A white tongue stands at the front of a small robot, rising from between its feet to its belly. It is trim, but children will pick at it.

From the middle of the soles, z up and front at -y: it stands against a drum of 46 mm radius that narrows upward by 1°. The tinted window in that drum has two 2.5 mm holes at x = 0, z = 7 and 13, and is 2 mm thick. These are its only fixing. The floor ahead of the drum lies at z = 2. From about z = 20 up, the belly juts out ahead of the drum and has an opening for the tongue, 18.2 mm wide at z = 29.6 and tapering to 17.2 at z = 20. The belly's surface at z = 29 is 58.5 mm ahead of the axis, and the tongue should end about level with it. Light from the window must still show at both sides; the window is 26 mm wide.

Quantity: 5,000 a year.

The tongue is about 13 mm deep. Solid, it would sink on its front face, so it is a moulded ABS cup with 1.5 mm walls, open toward the drum.

It runs from z = 2.5 to 29 and tapers from about 17 mm wide at the top to 14 at the foot. That leaves about 0.45 mm to the belly's opening, and roughly 5 mm of lit window on each side. The front is at y = -59, half a millimetre proud of the belly, with edges rounded to 1.2 mm.

The rear edge is cut to the drum's curve, so it sits without a gap up to about z = 20, where the drum ends; above that it stands free inside the belly. Two cross-shaped pegs, 2.4 mm across at the tip, grow from the front wall through the hollow and end level with the window's inner face. Glued in their holes, they place the tongue and keep it upright.

Alone, they wouldn't hold it against children. A sideways push of 50 N at their height puts 25 N on each peg, which stands free for 11.5 mm: 25 × 11.5 / 2 = 144 N·mm. That is about 100 MPa even in a round peg and over 200 in a cross, where ABS breaks at about 70. So the rear edge is glued to the window as well; its 60 mm² or so take the push at under 3 MPa. The glue goes on thinly, so that none squeezes out over the lit window.

The pegs are crosses because round ones would leave two sink marks on the front face: they would be 2.7 mm thick where they meet its 1.5 mm wall. The blades are 0.6 mm thick at the tip and 0.9 mm at that wall. Their ends are rounded, as square corners would catch in the 2.5 mm holes.

CAD program (FreeCAD, mm):

```python
"""Tongue."""

import math
import FreeCAD as App
import Part
from FreeCAD import Vector

WALL = 2
DRAFT, RIB_DRAFT = 1, 0.6
DRUM_R = 46
TONGUE_Y, TONGUE_TOP, TONGUE_LOW, TONGUE_W = -59, 29, 2.5, (17, 14)
TONGUE_PEGS = (7, 13)
PEG_BLADE = 0.6  # at its tip; its draft brings it to 0.9 at the front wall, thin enough not to sink


def tan(angle):
    return math.tan(math.radians(angle))


def peg(root, tip, d, draft=RIB_DRAFT):
    """A round post or core pin, d across at its tip."""
    way = tip - root
    cone = Part.makeCone(d / 2 + way.Length * tan(draft), d / 2, way.Length, root, way)
    cone.rotate(root, way, 45)  # keeps the seam off the ends of the blades
    return cone


def fin(root, tip, wide, high):
    """A rib along y, wide along x and high along z at its tip."""
    grow = 2 * (tip - root).Length * tan(RIB_DRAFT)
    ends = []
    for p, g in ((root, grow), (tip, 0)):
        x, z = (wide + g) / 2, (high + g) / 2
        corners = [p + Vector(i * x, 0, k * z) for i, k in ((-1, -1), (1, -1), (1, 1), (-1, 1))]
        ends.append(Part.makePolygon(corners + corners[:1]))
    return Part.makeLoft(ends, True, True)


def tongue_outline(grow, y, inset=0):
    """The rounded outline at y, drawn in by inset on all sides."""
    (top, low), high, foot = (w / 2 + grow for w in TONGUE_W), TONGUE_TOP + grow, TONGUE_LOW - grow
    r = 2 + grow
    lean = math.degrees(math.atan2(top - low, high - foot))

    def centre_x(z):
        return low + (z - foot) * tan(lean) - r / math.cos(math.radians(lean))

    z_low, z_high = foot + r, high - r
    x_low, x_high = centre_x(z_low), centre_x(z_high)
    arcs = []
    for x, z, start, end in (
        (x_low, z_low, -90, -lean),
        (x_high, z_high, -lean, 90),
        (-x_high, z_high, 90, 180 + lean),
        (-x_low, z_low, 180 + lean, 270),
    ):
        angles = [math.radians(a) for a in (start, (start + end) / 2, end)]
        arcs.append([Vector(x + (r - inset) * math.cos(a), y, z + (r - inset) * math.sin(a)) for a in angles])
    edges = []
    for i, arc in enumerate(arcs):
        edges.append(Part.Arc(*arc).toShape())
        edges.append(Part.makeLine(arc[2], arcs[(i + 1) % 4][0]))
    return Part.Wire(edges)


def tongue_block(grow, front):
    """The drafted tongue from its open rear to the front."""
    rear = WALL - DRUM_R
    inset = (rear - front) * tan(RIB_DRAFT)
    return Part.makeLoft([tongue_outline(grow, rear), tongue_outline(grow, front, inset)], True, True)


def drum(high=26):
    """The drafted drum between the feet."""
    return peg(Vector(0, 0, 0), Vector(0, 0, high), 2 * (DRUM_R - high * tan(DRAFT)), DRAFT)


part = tongue_block(0.15, TONGUE_Y)
part = part.makeFillet(1.2, [e for e in part.Edges if e.CenterOfMass.y < TONGUE_Y + 0.01])
part = part.cut(tongue_block(-1.35, TONGUE_Y + 1.5))
part = part.cut(drum(high=40))  # leaves the rear edge that is glued to the window
for z in TONGUE_PEGS:  # crosses with round ends, to fit the window's holes
    root, tip = Vector(0, TONGUE_Y + 1, z), Vector(0, WALL - DRUM_R, z)
    for wide, high in ((3, PEG_BLADE), (PEG_BLADE, 3)):
        part = part.fuse(peg(root, tip, 2.4).common(fin(root, tip, wide, high)))

result = part.removeSplitter()
Part.show(result)
```
